- The bar of a hand lever that swings 60° in the gap under a bench tool.
- Datum: pivot axis; z = 0 is the bar's upper face.
- At the pivot it lies in a crank's groove, 18.05 mm wide and 3 mm deep, with flanks 28 mm long centred on the axis, and two M4 threads at x = ±10.
- A loose thrust ring, Ø48, lies on the bar round the axis and must be supported at both sides.
- At x = 225 an upright grip, 98 mm high, stands on a Ø18 collar, 8 mm high, with an M6 thread.
- The tool's underside is 1.5 mm above z = 0, the bench 10.5 mm below.
- An operator may pull 200 N sideways at the grip, against a stop.
- Wiped with isopropanol. 100 a year.

Sideways strength in a low gap asks for a flat bar on edge to the pull. I make it 18 mm wide, to fit the groove, and 6 mm thick, which leaves 4.5 mm over the bench. At 200 N the section at the outer M4 hole sees about 43 N·m and 140 MPa in bending. The hand pulls about 60 mm above the bar's middle, so it also twists the bar with 12 N·m, which adds about 70 MPa of shear. Together that is √(140² + 3 × 70²), or about 185 MPa. 7075-T6 yields at about 500 MPa and takes that with a wide margin.

Both flanks are milled in one set-up, since they, and not the screws, pass the turning moment to the crank. The inner end runs 24 mm past the axis, so the thrust ring rests on the bar at both sides. All three screws are countersunk from below, to pass over the bench. The M6 head is 13.4 mm wide and still has 2.3 mm of metal round it at the rounded end.

Downward the bar is springy: 30 N on the grip bends it by about 4 mm, and a little play at the pivot then brings it down on the bench.

The part in FreeCAD (millimetres):

```python
"""Arm. The pivot axis is at x = y = 0. Here z = 0 is the underside; the upper face, the brief's z = 0, lies at z = 6."""

import FreeCAD as App
import Part
from FreeCAD import Vector

LEVER_R = 225
ARM_W, ARM_T = 18, 6
ARM_SCREWS = [(-10, 0), (10, 0)]
SPINDLE_M = 6
THRUST_D = 48
CLEAR = {2.5: 2.9, 3: 3.4, 4: 4.5, 5: 5.5, 6: 6.6}
SINK = 2.24  # ISO 10642 head, in diameters


def countersunk_hole(x, y, m):
    """Clearance hole through the arm, with a 90 degree sink in its underside."""
    sink_r = m * SINK / 2
    hole = Part.makeCylinder(CLEAR[m] / 2, ARM_T, Vector(x, y, 0))
    sink = Part.makeCone(sink_r, 0, sink_r, Vector(x, y, 0))
    return hole.fuse(sink)


tail = (THRUST_D - ARM_W) / 2
r = ARM_W / 2
outline = Part.Wire([
    Part.LineSegment(Vector(-tail, -r, 0), Vector(LEVER_R, -r, 0)).toShape(),
    Part.Arc(Vector(LEVER_R, -r, 0), Vector(LEVER_R + r, 0, 0), Vector(LEVER_R, r, 0)).toShape(),
    Part.LineSegment(Vector(LEVER_R, r, 0), Vector(-tail, r, 0)).toShape(),
    Part.Arc(Vector(-tail, r, 0), Vector(-tail - r, 0, 0), Vector(-tail, -r, 0)).toShape(),
])
arm = Part.Face(outline).extrude(Vector(0, 0, ARM_T))

for x, y in ARM_SCREWS:
    arm = arm.cut(countersunk_hole(x, y, 4))
arm = arm.cut(countersunk_hole(LEVER_R, 0, SPINDLE_M))

result = arm
Part.show(result)
```
